A solar flood light hangs between two pivots, and this part ties them to a wall or pole. It is needed 50,000 times a year and lives in the rain.

Datum: middle of the pivot axis.
- Pivot hubs: faces 281 mm apart, 11.2 mm across, each with an M6 clamp screw. Lock teeth surround them from 9 mm radius outward; caps reach past this part to mesh with them over two thirds of the circle.
- The lamp is 275 mm wide and, with its hinged head folded, sweeps 116 mm round the axis. It must turn right round.
- The carton limits the mounting face to 155 mm from the axis.
- Fixings on the centre line: holes at 68 mm centres for 4.5 mm screws; room for 6 mm wall screws; two brass rivet nuts M4 at 142 mm centres, 5.4 mm shank, 7 mm head at 90 degrees, flush on the wall side.
- Gale: 56 N across the pivots and 3 N m about them.

The two hubs and the sweep call for a U, pressed from one strip 20 x 2.5 mm. The base's outer face lies 130 mm from the pivots and its inner face at 127.5, which clears the 116 mm sweep and stays within the carton.

The gale twists the base between arms and fixings. Each side takes half of 56 N x 130 mm + 3 N m, which is 5.1 N m and makes 134 MPa of shear in the plain strip. I estimate that this counts as 230 MPa against a yield point of 355, a margin of 1.5, to be tested, so the strip is S355 steel, powder coated. The margin at the two inner holes is the thinnest. A bead 1.5 mm deep stiffens each arm and runs round the bend into the base.

Each arm ends in an eye of 8.5 mm radius on a neck that narrows to 14 mm. That keeps it inside the teeth, so a cap can reach past it.

The base has 5 mm holes at 68 mm centres, two slots 14 x 7.5 mm for wall screws, an 8.5 mm hole in the middle, and countersinks for the rivet nuts. The base holes are blanked flat. The eyes are pierced after bending, so that they line up.

The part in FreeCAD (millimetres):

```python
"""Bracket."""

import math

import FreeCAD as App
import Part
from FreeCAD import Vector

BODY_W = 275
PIVOT_X = 140.5
STRIP_W = 20
STRIP_T = 2.5
ARM_L = 130
BEND_R = 14
NECK_L, NECK_W, EYE_R, EYE_D = 25, 14, 8.5, 6.6
BEAD_R, BEAD_H, BEAD_START, BEAD_END = 6, 1.5, 21, 118
SLOT_X, SLOT_L, SLOT_W, HOLE_X, HOLE_D, MIDDLE_HOLE_D = 100.5, 14, 7.5, 34, 5, 8.5
INSERT_X, INSERT_D = 71, 5.4
NUT_HEAD_D = 7  # the rivet nut's 90 degree head lies flush in the wall's side of the base


def bracket_form(inset=0):
    """The room that the bracket's outer face encloses, or with an inset its inner face. Origin on the pivots."""
    side, radius, stand_off = PIVOT_X + STRIP_T, BEND_R + STRIP_T, BEAD_R - BEAD_H
    bead_x, bead_z, bead_bend = side + stand_off, -ARM_L - stand_off, radius + stand_off
    start, end = Vector(bead_x, 0, -BEAD_START), Vector(BEAD_END, 0, bead_z)
    bend_start = Vector(bead_x, 0, bead_z + bead_bend)
    bend_end = Vector(bead_x - bead_bend, 0, bead_z)
    diagonal = bead_bend * math.sqrt(0.5)
    bend_middle = Vector(bend_end.x + diagonal, 0, bend_start.z - diagonal)
    path = Part.Wire([
        Part.LineSegment(start, bend_start).toShape(),
        Part.Arc(bend_start, bend_middle, bend_end).toShape(),
        Part.LineSegment(bend_end, end).toShape(),
    ])
    profile = Part.Wire(Part.Circle(start, Vector(0, 0, 1), BEAD_R + inset).toShape())
    bead = (
        path.makePipeShell([profile], True, False)
        .fuse(Part.makeSphere(BEAD_R + inset, start, Vector(0, 0, 1)))
        .fuse(Part.makeSphere(BEAD_R + inset, end, Vector(1, 0, 0)))
    )

    bottom = inset - ARM_L
    form = Part.makeBox(
        2 * (side - inset), 2 * STRIP_W, ARM_L + STRIP_W - inset, Vector(inset - side, -STRIP_W, bottom)
    )
    bends = [e for e in form.Edges if abs(e.CenterOfMass.y) < 0.1 and e.CenterOfMass.z < bottom + 0.1]
    form = form.makeFillet(radius - inset, bends)
    return form.cut(bead).cut(bead.mirror(Vector(0, 0, 0), Vector(1, 0, 0)))


def arm_outline():
    """Origin on the eye; the arm runs toward -z, and the outline extends along x."""
    half = STRIP_W / 2
    points = [
        (-half, -ARM_L),
        (half, -ARM_L),
        (half, -NECK_L),
        (NECK_W / 2, 0),
        (-NECK_W / 2, 0),
        (-half, -NECK_L),
        (-half, -ARM_L),
    ]
    polygon = Part.Face(Part.makePolygon([Vector(-BODY_W, y, z) for y, z in points]))
    arm = polygon.extrude(Vector(2 * BODY_W, 0, 0))
    eye = Part.makeCylinder(EYE_R, 2 * BODY_W, Vector(-BODY_W, 0, 0), Vector(1, 0, 0))
    outline = arm.fuse(eye).removeSplitter()
    neck = [
        e for e in outline.Edges
        if abs(e.CenterOfMass.x) < 1 and -NECK_L - 1 < e.CenterOfMass.z < -1
    ]
    return outline.makeFillet(4, neck)


def base_hole(x, diameter):
    return Part.makeCylinder(diameter / 2, STRIP_T, Vector(x, 0, -ARM_L))


def base_slot(x):
    r = SLOT_W / 2
    c = SLOT_L / 2 - r
    a, b = Vector(x - c, -r, -ARM_L), Vector(x + c, -r, -ARM_L)
    d, e = Vector(x + c, r, -ARM_L), Vector(x - c, r, -ARM_L)
    wire = Part.Wire([
        Part.LineSegment(a, b).toShape(),
        Part.Arc(b, Vector(x + c + r, 0, -ARM_L), d).toShape(),
        Part.LineSegment(d, e).toShape(),
        Part.Arc(e, Vector(x - c - r, 0, -ARM_L), a).toShape(),
    ])
    return Part.Face(wire).extrude(Vector(0, 0, STRIP_T))


def make_bracket():
    pivot_hole = Part.makeCylinder(EYE_D / 2, 2 * BODY_W, Vector(-BODY_W, 0, 0), Vector(1, 0, 0))
    strip = (
        arm_outline()
        .cut(pivot_hole)
        .common(bracket_form())
        .cut(bracket_form(STRIP_T))
    )
    strip = strip.cut(base_hole(0, MIDDLE_HOLE_D))
    for s in (-1, 1):
        head = Part.makeCone(NUT_HEAD_D / 2, 0, NUT_HEAD_D / 2, Vector(s * INSERT_X, 0, -ARM_L))
        strip = (
            strip.cut(base_hole(s * HOLE_X, HOLE_D))
            .cut(base_hole(s * INSERT_X, INSERT_D))
            .cut(head)
            .cut(base_slot(s * SLOT_X))
        )
    return strip.removeSplitter()


result = make_bracket()
Part.show(result)
```
